- Joins two rails of a changing tray at right angles and makes the tray's corner safe for a toddler's head.
- Datum: the two rail ends, which lie on two planes at 90 degrees, and the tray's floor.
- Rails: 20 mm thick and 72 mm high where they end. Their outer faces are 55 mm from the datum planes.
- The floor below has a corner radius of 51 mm and reaches 3 mm beyond the rails' outer faces.
- Outer radius at least 25 mm.
- Inside, the pad's corner stays clear of this piece.
- Load: half of a baby's push on one rail, about 70 N sideways at a rail end.
- The joints are permanent. Damp cloths.
- Four per tray, 6,000 a year, all alike. The shop can't bend wood.

The corner continues both rails, so it is a 20 mm wall bent through 90 degrees: 48 mm radius outside and 28 mm inside. The outer radius keeps the floor's 3 mm border even round the bend.

The maker can't bend wood, so the piece is routed from square pine stock standing upright, then painted. At 72 mm high it is worked from both ends, so that a standard cutter reaches.

Each end takes two glued 8 mm dowels, 20 and 52 mm above the floor. Their holes are 18 mm deep. The wall curves away from a straight hole, but more than 4 mm of wood is left outside it. A 70 N push with a 45 mm lever bends the wall by 70 x 45 / (72 x 20² / 6) = 0.7 N/mm², low enough even across the grain. The upper edges are rounded by 2 mm.

CAD program (FreeCAD, mm):

```python
"""Tray corner."""

import FreeCAD as App
import Part
from FreeCAD import Vector

POST_W, CORNER_R = 55, 48
EASE = 2
TRAY_H = 72
TRAY_T = 20
DOWEL_D = 8
DOWEL_DEPTH = 18
DOWEL_PITCH = 32
SIDES = (-1, 1)
TRAY_DOWELS = [(TRAY_H + s * DOWEL_PITCH) / 2 for s in SIDES]


def corner_outline():
    flat = POST_W - CORNER_R
    inner = POST_W - TRAY_T
    centre = Vector(flat, flat, 0)
    up = Vector(0, 0, 1)
    return Part.Wire([
        Part.makeLine(Vector(POST_W, 0, 0), Vector(POST_W, flat, 0)),
        Part.makeCircle(CORNER_R, centre, up, 0, 90),
        Part.makeLine(Vector(flat, POST_W, 0), Vector(0, POST_W, 0)),
        Part.makeLine(Vector(0, POST_W, 0), Vector(0, inner, 0)),
        Part.makeLine(Vector(0, inner, 0), Vector(flat, inner, 0)),
        Part.makeCircle(CORNER_R - TRAY_T, centre, up, 0, 90),
        Part.makeLine(Vector(inner, flat, 0), Vector(inner, 0, 0)),
        Part.makeLine(Vector(inner, 0, 0), Vector(POST_W, 0, 0)),
    ])


def bores(points, direction, d, depth):
    return [Part.makeCylinder(d / 2, depth, p, direction) for p in points]


body = Part.Face(corner_outline()).extrude(Vector(0, 0, TRAY_H))
top_edges = [e for e in body.Edges if e.BoundBox.ZMin > TRAY_H - 0.01]
body = body.makeFillet(EASE, top_edges)

mid = POST_W - TRAY_T / 2
dowels = bores([Vector(0, mid, z) for z in TRAY_DOWELS], Vector(1, 0, 0), DOWEL_D, DOWEL_DEPTH)
dowels += bores([Vector(mid, 0, z) for z in TRAY_DOWELS], Vector(0, 1, 0), DOWEL_D, DOWEL_DEPTH)

result = body.cut(dowels)
Part.show(result)
```
